- Four bare 400 V bars run between two switches, one above the other. This part keeps a 12 mm finger off them when the panel's inner door is open.
- Datum: the switches' common centre line (x), the lower switch's top end (y), and both switches' front faces (depth, positive forward).
- Lower switch: x ±70, below y 0. Upper switch: x ±90, from y 110 up, with pilot holes for 3.5 mm tapping screws at x ±45, y 119.
- Three barriers, 2 thick, rise from the lower switch at x 0 and ±35. At depth 0 they reach y 20.
- Bars: fronts at depth -40, outermost edge at x -82.5.
- Left: the cabinet wall is at x -123.8, and the gap beside the bars is open to the rear. The carriers' faces lie at depth -70.
- Right: a neighbouring shield's edge at x 75 comes back to depth 4.
- Indoors, 600 a year.

The two switch cases already stand 40 mm in front of the bars, so the simplest guard is a sheet that bridges them. It is clear, flame-retardant polycarbonate, 2 mm thick, so the joints can be inspected without removing it. A steel-rule die cuts it, and two returns are folded hot.

It laps each case by 16 mm. Two screws into the upper case hold it, and the lower edge simply rests. The left edge follows the cases, which differ by 20 mm there. On the right it runs 15 mm under the neighbouring shield, with 2 mm between them.

The left side would otherwise be open to a hand reaching along the wall. A return 80 deep closes it and ends 10 mm behind the carriers' faces. A short second return closes the step between the two case widths.

Three slots, 3 mm wide and open at the lower edge, pass the 2 mm barriers. They run up to y 22, 2 mm beyond the barriers.

CAD program (build123d, mm):

```python
"""Riser cover. Lies on the ends of the upper switch (the isolator) and the lower one, whose barriers stand in its slots.
The origin is the left screw hole at the sheet's rear face: x -45, y 119, depth 0 from the brief's datum."""

import math
from build123d import *

UNIT_PITCH, MAIN_PITCH = 35, 45
CASE_LENGTH = 170
HOOD_SCREW_AT = 76
BARRIER_SPAN = (6, 60)
UNIT_ROW = 330
MAIN_ROW = 610
ISOLATOR_U = -225
PHASES = ("N", "L1", "L2", "L3")
GUARD_THICK = 2
PILLAR_LENGTH = 85
GUARD_CORNER = 3
GUARD_GAP = 3
RETURN_LAP = 10
RISER_GUARD = [(-295, 399), (-135, 399), (-135, 541), (-315, 541), (-315, 419), (-295, 419)]
RISER_RETURNS = [((-315, 537), (-315, 423), 80), ((-311, 419), (-299, 419), 80)]
CLEARANCE = {3.5: 4, 4: 4.5, 4.2: 4.8, 5: 5.5, 6: 6.6, 8: 9, 10: 11}


def turned(point, angle, about=(0, 0)):
    """A point turned about the origin, then carried to another."""
    c, s = math.cos(math.radians(angle)), math.sin(math.radians(angle))
    return (about[0] + point[0] * c - point[1] * s, about[1] + point[0] * s + point[1] * c)


def bearing(start, end):
    return math.degrees(math.atan2(end[1] - start[1], end[0] - start[0]))


def spaced(count, pitch, middle=0):
    return [middle + (k - (count - 1) / 2) * pitch for k in range(count)]


RISER_SCREWS = [(u, MAIN_ROW - HOOD_SCREW_AT) for u in spaced(2, 2 * MAIN_PITCH, ISOLATOR_U)]


def outline(points, radius=0):
    """A polygon whose corners are rounded: all by one radius, or each by its own."""
    radii = radius if isinstance(radius, list) else [radius] * len(points)
    leftward = sum(a[0] * b[1] - a[1] * b[0] for a, b in zip(points, points[1:] + points[:1])) > 0
    with BuildSketch(mode=Mode.PRIVATE) as shape:
        Polygon(*(points if leftward else points[::-1]), align=None)
        for r in sorted(set(radii) - {0}):
            corners = [p for p, own in zip(points, radii) if own == r]
            fillet([v for v in shape.vertices() if any(math.dist((v.X, v.Y), p) < 1e-6 for p in corners)], r)
    return shape.sketch


def oblong(x0, x1, y0, y1, radius=0):
    return outline([(x0, y0), (x1, y0), (x1, y1), (x0, y1)], radius)


def centred(width, length, radius=0):
    return oblong(*spaced(2, width), *spaced(2, length), radius)


def folded(points, thick, bend):
    """The section of a bent strip that lies to the left of a line through the points; bend is the inner radius."""
    ways = [bearing(a, b) for a, b in zip(points, points[1:])]
    turns = [0] + [(b - a + 180) % 360 - 180 for a, b in zip(ways, ways[1:])] + [0]
    left = [turned((0, thick / math.cos(math.radians(t / 2))), w + t / 2, p) for p, w, t in zip(points, ways[:1] + ways, turns)]
    right_radii = [bend + thick * (t > 0) if t else 0 for t in turns]
    left_radii = [bend + thick * (t < 0) if t else 0 for t in turns]
    return outline(points + left[::-1], right_radii + left_radii[::-1])


def guard(corners, returns, screws, hole, openings, cores=()):
    """A clear sheet beside live copper, with its returns folded toward it; the origin is its first screw."""
    fold, origin = 2 * GUARD_THICK, Vector(screws[0])
    with BuildPart() as shield:
        with BuildSketch(Plane(-origin)):
            add(outline(corners, GUARD_CORNER))
            with Locations(*screws):
                Circle(hole / 2, mode=Mode.SUBTRACT)
            for opening in openings:
                add(opening, mode=Mode.SUBTRACT)
        extrude(amount=GUARD_THICK)
        for start, end, depth in returns:
            section = folded([(fold, -depth), (fold, GUARD_THICK), (-1, GUARD_THICK)], GUARD_THICK, GUARD_THICK)
            edge = Plane(Vector(start) - origin, x_dir=turned((0, -1), bearing(start, end)), z_dir=Vector(start) - Vector(end))
            extrude(edge * section, amount=-math.dist(start, end))
        (_, h), _, depth = returns[-1]
        for u, d in cores:  # notches in the last return
            with BuildSketch(Plane.XZ.offset(origin.Y - h)):
                with Locations((u - origin.X, -depth)):
                    SlotCenterToCenter(2 * RETURN_LAP, d, rotation=90)
            extrude(amount=fold, both=True, mode=Mode.SUBTRACT)
    return shield.part


length = PILLAR_LENGTH - BARRIER_SPAN[1] - GUARD_GAP
slots = [Pos(u, UNIT_ROW + CASE_LENGTH / 2) * centred(GUARD_GAP, 2 * length, 1) for u in spaced(len(PHASES) - 1, UNIT_PITCH, ISOLATOR_U)]

result = guard(RISER_GUARD, RISER_RETURNS, RISER_SCREWS, CLEARANCE[4], slots)
```
